A patient lifter braces a seated user's knees, each pressing with 500 N about 163 mm from the middle. Take the cushion's back, at the middle of its top edge, as datum. A 3 mm steel plate inside it lies 27 mm in from the back between 108 and 212 mm each side, from 9 to 142 mm down; between the knees it steps to 102 mm in, with its top 88 mm down. Brackets reach the plate's back from below, 116.5 to 152.5 mm each side and 78 to 138 mm down. Their M6 screws go into four weld nuts on the plate's front, 145.5 mm each side, 90 and 126 mm down, under caps 13 mm across and 8 mm high. A moving cover 165 mm wide leans over the middle, its underside 86 mm down at 76 mm in and 43 mm down at 148 mm in. The arm's shell, 187 mm wide, moves between the knees too: its front edge comes 50 mm in at the cushion's top, and 20 mm in at 30 mm down. A removable 1 mm fabric cover goes over the cushion. Make 500 a year.

Soft support over a stiff plate asks for flexible foam, moulded from a weighed charge with the plate held in the mould. The foam then grips the plate, and no gluing is needed.

Each knee has a hollow with 33 mm of foam between it and the plate, and 25 mm over the capped nuts. The middle stands 85 mm further forward than the hollows, which keeps the knees apart, and a lower rim holds them on the outside. The pad is about 508 mm wide.

The moving cover decides the top of the middle. It is cut away on a slope, about 5 mm clear of the cover, so that 4 mm remain once the fabric is on. Pockets in the back, open below, let the brackets reach the plate; they are 42 mm wide for the brackets' 36 mm and leave room for the turned-in fabric. The middle reaches 38 mm lower than the wings.

The part in FreeCAD (millimetres):

```python
"""Knee pad. The origin is the datum, on the outside of the fabric, so the foam begins 1 mm further in; y points up, and z out of the back."""

import math
import FreeCAD as App
import Part
from FreeCAD import Vector

T3 = 3.04
BEND_R = {T3: 3}  # inside radii on the brake
WALL = 2.5  # covers and cases
CLOTH = 1  # the cushions' covers, of coated fabric
PITCH_AT = (133, 737)
PITCH_FOOT, PITCH_EYE = (48, 345), (225, 579)
KNEE_PITCH = 26
KNEE_HOLES = (-1, 0, 1, 2)
KNEE_AT, KNEE_LEAN, KNEE_H, KNEE_LOW = (142, 515), -20, 150, 188
KNEE_PLAN = [(60, 76, 30), (95, 22, 20), (97, 0, 6), (222, 0, 6), (257, 60, 7),  # (x, depth, radius)
             (232, 82, 15), (208, 63, 12), (118, 63, 15), (95, 108, 30), (96, 148, 18)]
KNEE_CENTRE = (110, 14)
KNEE_POCKET = (114, 154, 73)
KNEE_EDGE = 3
KNEE_PLATE, KNEE_PLATE_Y = [(72, 102), (108, 27), (212, 27)], (-142, -9)
KNEE_WAIST = (120, -88)  # between the wings: half its width, its top
KNEE_KEYS = [(0, -115, 20), (44, -115, 20), (186, -106, 34), (146, -38, 24), (186, -38, 24)]  # x, y, diameter; the foam keys through them
BRACKET_Y = -108
BRACKET_SCREW = (145.5, 18)
ARM_IN = 72.3
POST_L = 17
SHELL_HALF = ARM_IN + POST_L + WALL + 0.1
SHELL_TRIM = [(-70, 88), (-84, 108, 12), (-62, 128, 30), (-25, 172, 40), (6, 196, 10), (-22, 204, 12), (-22, 248, 18), (28, 240, 8), (60, 274, 60),
              (75, 314, 60), (77, 365, 120), (108, 470, 300), (152, 565, 95), (120, 655, 70), (134, 692, 60), (138, 745), (138, 790)]
BELLY_FRONT, BELLY_HALF, BELLY_CORNER = 37.5, 82.5, 35
SIDES = (1, -1)


def shift(x, y, z):
    return App.Placement(Vector(x, y, z), App.Rotation())


def upright(y):
    """The plane across y whose own y runs along z; it faces -y."""
    return App.Placement(Vector(0, y, 0), App.Rotation(Vector(1, 0, 0), 90))


def leaning(at, lean):
    """A plane across the robot through a place from the side; it faces the carer, and its top leans toward the user."""
    return App.Placement(Vector(0, *at), App.Rotation(Vector(1, 0, 0), 90 - lean))


PITCH_L = math.dist(PITCH_FOOT, PITCH_EYE)
MID_STROKE_LEAN = math.degrees(math.asin(math.dist(PITCH_AT, PITCH_EYE) / math.dist(PITCH_AT, PITCH_FOOT)))
PITCH_LEAN = math.degrees(math.atan2(PITCH_AT[0] - PITCH_FOOT[0], PITCH_AT[1] - PITCH_FOOT[1]))
MID_STROKE_PLANE = leaning(PITCH_FOOT, PITCH_LEAN + MID_STROKE_LEAN)
KNEE_PLANE = leaning(KNEE_AT, KNEE_LEAN)
KNEE_SEAT = KNEE_PLATE[-1][1] - T3 / 2


def outline(*corners):
    """A polygon of (x, y) or, where the corner is rounded, (x, y, radius)."""
    points, turns = [Vector(*c[:2]) for c in corners], []
    for k, (point, corner) in enumerate(zip(points, corners)):
        come = (point - points[k - 1]).normalize()
        go = (points[(k + 1) % len(points)] - point).normalize()
        half = come.getAngle(go) / 2
        back = corner[2] * math.tan(half) if len(corner) > 2 else 0
        middle = point + (go - come) * (back / (2 + 2 * math.cos(half)))
        turns.append((point - come * back, middle, point + go * back))
    edges = []
    for (start, middle, end), (onward, _, _) in zip(turns, turns[1:] + turns[:1]):
        if (end - start).Length > 1e-4:
            edges.append(Part.Arc(start, middle, end).toShape())
        if (onward - end).Length > 1e-4:
            edges.append(Part.makeLine(end, onward))
    return Part.Face(Part.Wire(edges))


def both_halves(right):
    return [*right, *((-x, *rest) for x, *rest in reversed(right) if x)]


def strip(points, t, r):
    """The section of sheet t thick that is folded along a middle line, with inside radius r."""
    points, left, right = [Vector(*p) for p in points], [], []
    ways = [(b - a).normalize() for a, b in zip(points, points[1:])]
    for point, come, go in zip(points, ways[:1] + ways, ways + ways[-1:]):
        out = Vector(-(come + go).y, (come + go).x) * (t / 2 / (1 + come.dot(go)))
        turn = come.cross(go).z
        for edge, way in ((left, 1), (right, -1)):
            place = point + out * way
            edge.append((place.x, place.y, 0 if abs(turn) < 1e-9 else r if turn * way > 0 else r + t))
    return outline(*left, *reversed(right))


def oblong(half, y0, y1, r, inset=0):
    """A rounded rectangle."""
    return outline(*both_halves([(half - inset, y0 + inset, r - inset), (half - inset, y1 - inset, r - inset)]))


def prism(face, length, place):
    """A face drawn in XY, extruded and then placed."""
    return face.extrude(Vector(0, 0, length)).transformed(place.toMatrix())


def knee_plate_blank():
    fold = both_halves([(x, -depth) for x, depth in reversed(KNEE_PLATE)])
    plate = prism(strip(fold, T3, BEND_R[T3]), KNEE_PLATE_Y[1] - KNEE_PLATE_Y[0], upright(KNEE_PLATE_Y[1]))
    (low, top), (inner, waist), outer = KNEE_PLATE_Y, KNEE_WAIST, KNEE_PLATE[-1][0]
    blank = outline(*both_halves([(outer, low, 6), (outer, top, 12), (inner, top, 12), (inner, waist, 6)]))
    plate = plate.common(blank.extrude(Vector(0, 0, -KNEE_H)))
    holes = [Part.makeCylinder(d / 2, KNEE_H, Vector(x, y, -KNEE_H)) for x, y, d in both_halves(KNEE_KEYS)]
    return plate.cut(holes).removeSplitter()


KNEE_SCREWS = [(s * BRACKET_SCREW[0], BRACKET_Y + k * BRACKET_SCREW[1]) for s in SIDES for k in SIDES]


def knee_insert():
    """The plate with its capped weld nuts, as the mould holds it."""
    nuts = [Part.makeCylinder(13 / 2, 8, Vector(*at, -KNEE_SEAT - T3), Vector(0, 0, -1)) for at in KNEE_SCREWS]
    return knee_plate_blank().fuse(nuts).removeSplitter()


def knee_plan():
    return outline(*both_halves([(x, -depth, r) for x, depth, r in KNEE_PLAN]))


def knee_pad_body(inset):
    plan = knee_plan()
    pad = prism(plan.makeOffset2D(-inset), KNEE_H - 2 * inset, upright(-inset))
    arm = KNEE_PLANE.inverse() * shift(0, KNEE_HOLES[-1] * KNEE_PITCH, 0) * MID_STROKE_PLANE * upright(0)
    belly = oblong(BELLY_HALF + 5, -BELLY_FRONT - 4, 150, BELLY_CORNER + 4, -inset)
    pad = pad.cut(prism(belly, -PITCH_L - 40, arm)).removeSplitter()

    along = arm.Rotation.multVec(Vector(0, 0, 1))
    wall = BELLY_HALF + 5 + inset

    def is_rim(edge):
        """The rims of the top, the bottom and the scoop, not the seams where faces run on smoothly."""
        if type(edge.Curve) is not Part.Line:
            return True
        way = edge.Curve.Direction
        if abs(way.y) > 1 - 1e-6:
            return abs(abs(edge.CenterOfMass.x) - wall) < 1e-3
        return abs(way.dot(along)) < 1 - 1e-6

    pad = pad.makeFillet(KNEE_EDGE - inset, [edge for edge in pad.Edges if is_rim(edge)])

    # the centre reaches lower than the wings
    centre = plan.makeOffset2D(-KNEE_EDGE - 1 - inset).common(oblong(KNEE_CENTRE[0], -200, -KNEE_CENTRE[1], 6, inset))
    pad = pad.fuse(prism(centre.Faces[0], KNEE_LOW - KNEE_H + 10 - inset, upright(10 - KNEE_H))).removeSplitter()

    side = App.Placement(Vector(0, KNEE_HOLES[-1] * KNEE_PITCH + 3, 0), App.Rotation(Vector(1, 1, 1), 120))
    flank = KNEE_PLANE.inverse() * side
    reach = SHELL_HALF + 4.5 + inset
    shell = prism(outline(*SHELL_CUT).makeOffset2D(inset), 2 * reach, flank * shift(0, 0, -reach))
    return pad.cut(shell).removeSplitter()


def knee_pockets(inset, deep=KNEE_SEAT):
    x0, x1, top = KNEE_POCKET
    plan = oblong((x1 - x0) / 2, -KNEE_LOW, -top, 4, -inset)
    return [prism(plan, deep + 1, shift(s * (x0 + x1) / 2, 0, -deep)) for s in SIDES]


SHELL_CUT = [*SHELL_TRIM, (-150, SHELL_TRIM[-1][1]), (-150, SHELL_TRIM[0][1])]

pad = knee_pad_body(CLOTH)
pad = pad.cut([*knee_pockets(CLOTH), knee_insert()]).removeSplitter()

result = pad
Part.show(result)
```
